A small floating aircraft has a hexagonal welded aluminium frame, and its cockpit floor lies below the waterline. Six low walls, one on each side of the hexagon, must keep water from the batteries and the occupant.

- Stand on a 38.1 mm square rail with 3 mm corner radii. Its outer face is 694 mm from the craft's centre.
- Close the gap between two posts: 679 mm wide at 690 mm from the centre. Each post face opens outward by 30°.
- Calm water stands 100 mm above the rail's top. Keep at least 50 mm of freeboard.
- Withstand water up to the wall's own edge.
- Stay inside the hull wall, 695 mm from the centre.
- Join watertight to rail and posts.
- 120 a year.

The wall is a plain rectangle, 679 × 170 × 1.21 mm, laser cut from 5052-H32, which welds well to the frame and resists water. At 170 mm high it stands 70 mm above calm water.

With water to the brim, a strip fixed only at the rail sees 8 N mm per millimetre of width. Over a section modulus of 0.244 mm² that is 33 MPa, so thin sheet is enough even beside a weld.

The outer face sits 3 mm in from the rail's side, where the flat top begins, so the lower edge has full support. I leave the ends square. The post faces open by 30°, so the outer corners stand 0.7 mm clear, and the weld bead fills that gap. A bevel would add a step and gain nothing.

The part in build123d (millimetres):

```python
"""Bulwark. Welded to a lower rail and its two posts; with the belly pan, six of these keep the water from packs and cockpit.
Drawn lying flat: x runs along the rail from its middle, y up from the rail's top, and z outward from the wall's inner face."""

import math
from build123d import *

WALL = 1.21
SECTOR = 60
TUBE_CORNER = 3
POST_AT = 750
POST_WIDE = 101.6
RAIL = 38.1
COS, SIN = math.cos(math.radians(SECTOR / 2)), math.sin(math.radians(SECTOR / 2))
RAIL_AT, RAIL_HALF = POST_AT * COS + POST_WIDE / 2 * SIN, POST_AT * SIN - POST_WIDE / 2 * COS
RAIL_OUT = RAIL_AT + RAIL / 2
BULWARK_X, BULWARK_H = RAIL_OUT - TUBE_CORNER - WALL, 170  # afloat and laden, the water stands 70 under its edge
NORTH = (Align.CENTER, Align.MIN, Align.CENTER)

with BuildPart() as bulwark:
    with BuildSketch():
        Rectangle(2 * (RAIL_HALF + (BULWARK_X - RAIL_AT) * SIN / COS), BULWARK_H, align=NORTH[:2])
    extrude(amount=WALL)

result = bulwark.part
```
